An 8 mm copper rod takes up to 300 W and 12 A at 13.56 MHz through the earthed rear wall of a plasma cleaner's vacuum chamber; this part insulates the rod on the air side and keeps the air out. Measured from the wall's outer face, the rod runs through the middle of a hole of 20, and 8 deep it meets a second insulating ring; round the hole an O-ring of 25 x 2.5 lies in a groove 32 across, and needs a flat face on it. A nut on a conical spring washer inside the chamber pulls the rod's flat collar, 24 across and 5 thick, against this part's outer end, where a second seal is needed, and an earthed sleeve of 46 bore and 22 long surrounds part and collar; the rod gets warm, the clamping must not slacken over the years, and the yearly number is 200.

The nut's pull goes through this part for good, and a plastic such as PTFE would creep and let the seals go. Alumina does not, and here it is mainly pressed. It shrinks as it is fired, so the sealing faces and fits are ground afterwards. The warm copper grows more than alumina does, and the spring washer under the nut takes that up.

The flange is 40 across and 10 thick. It covers the wall's O-ring, and from the collar's edge to the wall the surface path is 8 + 10 = 18 mm.

A spigot of 19.7 fills the hole and centres the rod, with 5.7 of ceramic between rod and steel. It is 7.5 long, so it stops 0.5 short of the inner ring. If it touched first, the flange would not sit down on the wall. A grinding wheel cannot leave a sharp corner where the spigot meets the flange, so that corner has a radius of 0.3. With only 0.15 of play all round, the radius would ride on a sharp hole's edge and hold the flange at least 0.04 off the wall. The wall's designer is therefore asked for a chamfer of 0.5 on the hole's outer edge, which clears the radius and still leaves 2 of flat face inside the O-ring's groove.

The bore is 8.3. At the outer end a recess 15 across and 1.9 deep takes an O-ring of 8 x 2.5 round the rod, and the collar squeezes it by 24% before it meets ceramic.

CAD program (build123d, mm):

```python
"""Outer insulator."""

from build123d import *

UP = (0, 0, 1)
FRONT = (0, -1, 0)
BACK = (0, 1, 0)
LEFT = (-1, 0, 0)
RIGHT = (1, 0, 0)
CUT = Mode.SUBTRACT
EDGE = 0.5
REAR_T = 12
SOCKET = 4
GROOVE_WIDE, GROOVE_DEEP = 1.4, 0.76  # face grooves, in cords of their O-rings
INSULATOR_D, INSULATOR_T, SPIGOT_D, RF_FIT = 40, 10, 20, 0.3
ROD_D = 8
SPIGOT_L = REAR_T - SOCKET - 0.5
SPIGOT_ROOT = 0.3  # the radius that grinding leaves at the flange; a chamfer of 0.5 on the wall's hole clears it
ROD_RING = (ROD_D, 2.5)


def place(x, y, z, out=UP, turn=0):
    """A place whose z points along out. On an upright face x runs to the right and y up, as seen from outside."""
    across = {BACK: LEFT, RIGHT: BACK, LEFT: FRONT}.get(out, RIGHT)
    return Location(Plane((x, y, z), across, out)) * Location((0, 0, 0), (0, 0, turn))


def disc(d, z0, z1, spots=((0, 0),), mode=Mode.ADD, on=Location()):
    """Cylinders or round holes from z0 to z1."""
    with Locations(*[on * Location((x, y, (z0 + z1) / 2)) for x, y in spots]):
        Cylinder(d / 2, abs(z1 - z0), mode=mode)


def groove_sizes(o_ring):
    """Inside, outside and depth of the face groove for an O-ring under vacuum, which lies on its inner wall."""
    bore, cord = o_ring
    return bore, bore + 2 * GROOVE_WIDE * cord, GROOVE_DEEP * cord


def ring_groove(o_ring, on):
    """That groove, in the face on."""
    inside, outside, deep = groove_sizes(o_ring)
    with BuildSketch(Plane(on)) as outline:
        Circle(outside / 2)
        Circle(inside / 2, mode=CUT)
    extrude(outline.sketch, -deep, mode=CUT)


with BuildPart() as insulator:
    disc(INSULATOR_D, 0, INSULATOR_T)
    disc(SPIGOT_D - RF_FIT, -SPIGOT_L, 0)
    chamfer(insulator.edges().sort_by(Axis.Z)[0], EDGE)
    fillet(insulator.edges().filter_by(GeomType.CIRCLE).group_by(Axis.Z)[-2].sort_by(SortBy.LENGTH)[0], SPIGOT_ROOT)
    disc(ROD_D + RF_FIT, -SPIGOT_L, INSULATOR_T, mode=CUT)
    ring_groove(ROD_RING, place(0, 0, INSULATOR_T))

result = insulator.part
```
